- Carries two sliding insert holders of a boring head (68 to 92 mm) on a modular shank. 3,000 a year; coolant, chips.
- Datum: shank face z = 0, forward positive; holders slide along x.
- Shank: socket 36 H6, 42 deep, face 64 mm; M12 screw, 30° cone, z −16, entering from −y or +y; 14.02 by 43 mm cross pin along x, z −10. Torque 176 N m.
- Holders, the second turned 180° about z: soles fall 14° each way from a ridge at z 58.5. Lugs, together 14 mm wide, reach z 52.5.
- Peg under each lug: 9 by 5 mm, to z 44.5, centred y −3.5, from x −7.5 to 1.5; travels +12. Stop it within 2 mm beyond.
- Per holder: M6 screws at x −3.5 and 9, y −12.5, tips z 44, 9 kN each; M5 × 20 screw pushing the peg along +x at z 47.5.
- Index: x −7 at 68 mm, y −29.25; 1 mm is 2 mm of diameter.

The shape is nearly a cylinder, so I turn it from 42CrMo4 bar, mill it, harden it and grind the fits. A centre in each end carries it for grinding, and a relief 2.5 mm wide frees the wheel at the shoulder. The front centre lies in the floor of the peg well, 15 mm under the ridge, where a plain 60 degree point would foul the well's 13 mm width before it seats. The grinder's front centre therefore needs a nose no thicker than 12 mm for the first 22 mm from its point. The spigot is 35.985 mm across and 40 mm long, with a cone seat on both sides.

The front gets two 14 degree seats and a 14 mm groove, whose floor at z 51.5 clears the lugs by 1 mm. A well below it has a 6 mm track for each peg. The track's ends stop the peg 0.5 mm past its travel.

The M6 holes are opened to 6.5 mm for the first 4.5 mm under the ridge, so the thread starts below the seat. That leaves 10 mm engaged, less the screw's chamfer. The M5 thread is 13 mm long behind a clear mouth, and 7.5 mm still holds at full travel.

Two flats, 29.25 mm from the axis, carry fifteen ticks each, 1 mm apart, with long ones at 70, 80 and 90.

The part in build123d (millimetres):

```python
"""Body."""

from math import cos, radians, sin, tan
from build123d import *

BORE_MIN, BORE_MAX = 68, 92
TRAVEL = (BORE_MAX - BORE_MIN) / 2
OVERTRAVEL = 0.5  # past each end of the range
BODY_D, BODY_CHAMFER = 64, 0.5
RIDGE, ROOF = 58.5, 14  # the two seats fall away from the groove like a roof, and draw each lug to its wall
SCALE_FLAT, SIDE_FLAT, FLAT_END = 29.25, 30, 28.5
GROOVE_W, GROOVE_FLOOR = 14, 51.5
CENTRE_PILOT, CENTRE_D, CENTRE_DEPTH, CENTRE_ANGLE = 3.15, 6.7, 7, 60  # DIN 332-A grinding centres, one at each end
TICK_W, TICK_SHORT, TICK_LONG = 0.3, 3.5, 6.5
TICKS = range(BORE_MIN - 2, BORE_MAX + 3, 2)  # the diameters that the ticks stand for
INDEX_X = -7
SOCKET_D, SPIGOT_L = 36, 40
SPIGOT_PLAY, SPIGOT_CHAMFER = 0.015, 1  # g5 in the shank's H6 socket
SPIGOT_D = SOCKET_D - SPIGOT_PLAY
RING_AT, RING_W, RING_DEPTH = 31, 2, 1
NECK_W, NECK_DEPTH = 2.5, 0.5  # grinding relief at the shoulder
SEAT_AT, SEAT_D, SEAT_TAPER, SEAT_PILOT, SEAT_DEPTH = 16, 12, 30, 9, 8  # for the M12 taper screw, with the head either way round
PIN_AT = 10
PIN_D = 14
CLAMP_D = 6
CLAMP_PITCH = 1
CLAMP_XS, CLAMP_Y = (-3.5, 9), 12.5
CLAMP_TAPPED, CLAMP_DRILLED = 17, 20  # depths under the ridge
CLAMP_MOUTH_D, CLAMP_MOUTH = 6.5, 4.5  # a counterbore keeps the first thread under the seat
ADJUST_D = 5
ADJUST_Y, ADJUST_Z = 3.5, 47.5
ADJUST_MOUTH_D, ADJUST_MOUTH = 5.2, 9  # the outer part of the hole is drilled clear
PEG_L = 9
PEG_W = 5
PEG_R = 1.6
PEG_FACE = -7.5  # where the screw's point meets the peg at the smallest bore
WELL_PLAY, WELL_FLOOR = 0.5, 43.5  # the well in the groove's floor, whose ends stop the pegs
WELL_NEAR, WELL_FAR = OVERTRAVEL - PEG_FACE, PEG_FACE + PEG_L + TRAVEL + OVERTRAVEL
WELL_TRACK, WELL_R = PEG_W + 2 * WELL_PLAY, PEG_R + WELL_PLAY
WELL_W = 2 * ADJUST_Y + WELL_TRACK
SIDES = (0, 180)
SLOPE = tan(radians(ROOF))
SOLE = Plane(origin=(0, 0, 0), x_dir=(1, 0, 0), z_dir=(0, -sin(radians(ROOF)), cos(radians(ROOF))))
SEAT_CONE = (SEAT_D - SEAT_PILOT) / 2 / tan(radians(SEAT_TAPER / 2))
FLAT_FRONT = RIDGE - SCALE_FLAT * SLOPE


def tick_marks():
    """Place and length of each tick on the -y flat: 1 mm of travel is 2 mm of diameter."""
    return [(INDEX_X + (d - BORE_MIN) / 2, TICK_SHORT if d % 10 else TICK_LONG) for d in TICKS]


def engraved_line(length):
    """A 90 degree vee in the -y flat, along z from 0."""
    with BuildPart() as line:
        with BuildSketch(), Locations((0, -SCALE_FLAT)):
            RegularPolygon(TICK_W / 2, 4)
        extrude(amount=length)
    return line.part


r, spigot = BODY_D / 2, SPIGOT_D / 2
with BuildPart() as body:
    with BuildSketch(Plane.XZ) as section:
        Rectangle(r, RIDGE, align=Align.MIN)
        Rectangle(spigot, SPIGOT_L, align=(Align.MIN, Align.MAX))
        chamfer(section.vertices().group_by(Axis.X)[-1].sort_by(Axis.Y)[0], BODY_CHAMFER)
        chamfer(section.vertices().group_by(Axis.Y)[0].sort_by(Axis.X)[-1], SPIGOT_CHAMFER)
        for at, width, depth in (0, NECK_W, NECK_DEPTH), (RING_AT, RING_W, RING_DEPTH):
            with Locations((spigot, -at)):
                Rectangle(depth, width, align=Align.MAX, mode=Mode.SUBTRACT)
    revolve(axis=Axis.Z)

    # Seats and guide groove
    with BuildSketch(Plane.YZ):
        Polygon((0, RIDGE), (r, RIDGE - r * SLOPE), (r, RIDGE), align=None)
        mirror(about=Plane.YZ)
        with Locations((0, GROOVE_FLOOR)):
            Rectangle(GROOVE_W, RIDGE - GROOVE_FLOOR, align=(Align.CENTER, Align.MIN))
    extrude(amount=r, both=True, mode=Mode.SUBTRACT)

    # Four flats, which run out at 45 degrees; the far two mirror the near two
    for plane, flat in (Plane.YZ, SCALE_FLAT), (Plane.XZ, SIDE_FLAT):
        with BuildSketch(plane):
            Polygon((flat, RIDGE), (flat, FLAT_END), (r + 1, FLAT_END - (r + 1 - flat)), (r + 1, RIDGE), align=None)
            mirror(about=Plane.YZ)
        extrude(amount=r, both=True, mode=Mode.SUBTRACT)
    seats = body.faces().filter_by(GeomType.PLANE).filter_by(lambda f: abs(f.normal_at().Z - SOLE.z_dir.Z) < 1e-6)
    chamfer(seats.edges(), BODY_CHAMFER)  # on the groove's lips too

    # Well, with a track for each peg
    with BuildSketch(Plane.XY.offset(WELL_FLOOR)):
        RectangleRounded(2 * WELL_NEAR, WELL_W, WELL_R)
        with Locations(*[Rot(Z=side) for side in SIDES]), Locations(((WELL_FAR - WELL_NEAR) / 2, -ADJUST_Y)):
            RectangleRounded(WELL_NEAR + WELL_FAR, WELL_TRACK, WELL_R)
    extrude(amount=GROOVE_FLOOR - WELL_FLOOR, mode=Mode.SUBTRACT)

    # Centres in the well's floor and the spigot's end, and the bore for the drive pin
    with Locations((0, 0, WELL_FLOOR), Location((0, 0, -SPIGOT_L), (180, 0, 0))):
        CounterSinkHole(CENTRE_PILOT / 2, CENTRE_D / 2, CENTRE_DEPTH, CENTRE_ANGLE)
    with Locations(Plane.YZ), Locations((0, -PIN_AT)):
        Hole(PIN_D / 2)

    # For each holder: two clamp threads, an adjusting thread and a scale; and a coupling seat on each side
    with Locations(*[Rot(Z=side) for side in SIDES]):
        with Locations(*[(x, -CLAMP_Y, RIDGE) for x in CLAMP_XS]):
            CounterBoreHole((CLAMP_D - CLAMP_PITCH) / 2, CLAMP_D / 2, CLAMP_TAPPED, CLAMP_DRILLED)
            Hole(CLAMP_MOUTH_D / 2, CLAMP_MOUTH)
        with Locations(Location((-SIDE_FLAT, -ADJUST_Y, ADJUST_Z), (0, -90, 0))):
            CounterBoreHole(ADJUST_D / 2, ADJUST_MOUTH_D / 2, ADJUST_MOUTH, SIDE_FLAT - WELL_NEAR + WELL_R)
        with Locations(Location((0, -spigot, -SEAT_AT), (90, 0, 0))):
            Hole(SEAT_PILOT / 2, SEAT_DEPTH)
            Cone(SEAT_PILOT / 2, SEAT_D / 2, SEAT_CONE, align=(Align.CENTER, Align.CENTER, Align.MAX), mode=Mode.SUBTRACT)
        for x, length in tick_marks():
            with Locations((x, 0, FLAT_FRONT - length)):
                add(engraved_line(length), mode=Mode.SUBTRACT)

result = body.part
```
